This part carries a thruster motor's stator outside and its shaft bushes inside, under water. We build 200 a year.

Measure from the rear face of the motor's base, forward positive. The base is 12 mm thick. It has a 14 mm hole through it and, from 6 mm forward, a pocket 21 mm wide with flats 17.1 mm apart. The stator has a 12 mm bore and lies from −34 to −4. Two plastic bushes, 6 × 8 mm and 7 mm long with 1 mm flanges, press in from the ends. The rear flange must meet a thrust bearing at −37; the front flange must end at +15, 0.1 mm short of the shaft's collar.

The stator's torque is 0.8 N m, 1.6 at peak, and the propeller pushes forward with 80 N. Stator and base are bonded on. Ahead of the tube, two ribs inside the nose cone stand at +14, against the rim of its front end. Sand and salt water get everywhere.

The two bush flanges fix the ends at −36 and +14, so the tube is 50 mm long. It is turned from 6061-T6, which stands salt water fairly well. Stator seat and bore are cut in one chucking, which keeps the air gap even.

The seat is 11.94 mm across, a glue fit in the stator. At −4 it steps up to 13.94 mm, which stops the stator and fits the base's hole. The bore is 8 mm, H7, so the wall under the stator is 2 mm.

The 20 mm head starts 6 mm into the base and has two flats 17 mm apart. They take the torque if the glue in the base lets go. Over the 30 mm seat, 1.6 N m puts only 0.24 MPa on the bond. The 80 N pushes the head out of its pocket, and 6 mm of bond in the hole carries that at 0.3 MPa. If this bond lets go, the nose cone's ribs keep the head in its pocket, and so the flats at work.

The model, in OpenSCAD:

```openscad
// Bearing tube. x runs forward along the shaft; the rear face of the motor's base is at x = 24.

$fn = 96;

BASE_MID = 30;
TUBE_AFT = -12;
TUBE_FORE = 38;
TUBE_BORE = 8;  // H7, for two flanged bushes 6 x 8
TUBE_SEAT_D = 11.94;
TUBE_D = 13.94;
TUBE_HEAD_D = 20;
TUBE_FLATS = 17;
TUBE_CHAMFER = 0.4;
STATOR_FORE = 20;

// Half section of the tube, as (radius, x)
module tube_profile() {
    c = TUBE_CHAMFER;
    polygon([
        [TUBE_BORE / 2 + c, TUBE_AFT],
        [TUBE_SEAT_D / 2 - c, TUBE_AFT],
        [TUBE_SEAT_D / 2, TUBE_AFT + c],
        [TUBE_SEAT_D / 2, STATOR_FORE],
        [TUBE_D / 2, STATOR_FORE],
        [TUBE_D / 2, BASE_MID],
        [TUBE_HEAD_D / 2, BASE_MID],
        [TUBE_HEAD_D / 2, TUBE_FORE - c],
        [TUBE_HEAD_D / 2 - c, TUBE_FORE],
        [TUBE_BORE / 2 + c, TUBE_FORE],
        [TUBE_BORE / 2, TUBE_FORE - c],
        [TUBE_BORE / 2, TUBE_AFT + c]
    ]);
}

module tube() {
    intersection() {
        rotate([0, 90, 0])
            rotate_extrude()
                tube_profile();
        // two flats take the motor's torque
        cube([4 * TUBE_FORE, 2 * TUBE_HEAD_D, TUBE_FLATS], center = true);
    }
}

tube();
```
